Each side of a humanoid's shank has a round opening over the ankle's pivot. This cap fills its middle and hides the mechanism. Datum: the pitch axis, on the outer face of the leg's side plate.

- Pivot: a hollow steel pin that ends at the datum, with a 5 mm bore, 20 mm deep. It turns ±45° in the plate, and the cap turns with it.
- Shank shell: its outer face is 19 mm out, and the opening is 40 mm across.
- On one side a push rod works between the plate and the shell. It comes no nearer than 21 mm to the axis. On the other side a 6 mm cable passes the axis, 5 to 11 mm out from the plate and about 10 mm from the axis at the nearest. The same cap should fit both sides.
- No load but a touch; painted white.
- 40 a year.

The only thing to hold on to is the pivot's bore, so the cap is a mushroom with a peg. The peg is 4.8 mm across and 8 mm long, which leaves 0.1 mm all round for adhesive. It needs no screw, and nothing has to be added to the pivot.

A 10 mm stem stands on the pin's end and carries a 30 mm disc, 2.5 mm thick. Its face is 19 mm out, flush with the shell. The 5 mm gap to the opening's edge allows for the shell's position and for paint. At a radius of 15 mm the disc also stays 6 mm clear of the push rod. On the other side the cable runs beneath the disc, about 5 mm clear of both disc and stem, so one shape serves both sides.

The whole cap is round about the axis, so it looks the same at every angle of the ankle. The disc's edge has a 1 mm chamfer.

It is printed in tough resin, since a thin peg in a brittle one would snap at a knock. Then it is sanded and painted.

CAD program (build123d, mm):

```python
"""Ankle hub. Its peg is bonded into the hollow trunnion."""

from build123d import *

WALL = 2.5
SHANK_WIDE = 70
ANKLE_HUB = 30
PLATE = 6
SHANK_INSIDE = 45
TRUNNION_BORE = 5


def turned(corners, mode=Mode.ADD):
    """Revolves corners (diameter, z) about z; a third number chamfers that corner."""
    points = []
    for before, c, after in zip(corners[-1:] + corners[:-1], corners, corners[1:] + corners[:1]):
        here = Vector(c[0] / 2, 0, c[1])
        points += [here + (Vector(n[0] / 2, 0, n[1]) - here).normalized() * c[2] for n in (before, after)] if len(c) > 2 else [here]
    revolve(Face(Wire.make_polygon(points)), Axis.Z, mode=mode)


face, peg = SHANK_WIDE - SHANK_INSIDE - PLATE, TRUNNION_BORE - 0.2
with BuildPart() as hub:
    turned([(0, -8), (peg, -8, 0.5), (peg, 0), (10, 0), (10, face - WALL), (ANKLE_HUB, face - WALL), (ANKLE_HUB, face, 1), (0, face)])

result = hub.part
```
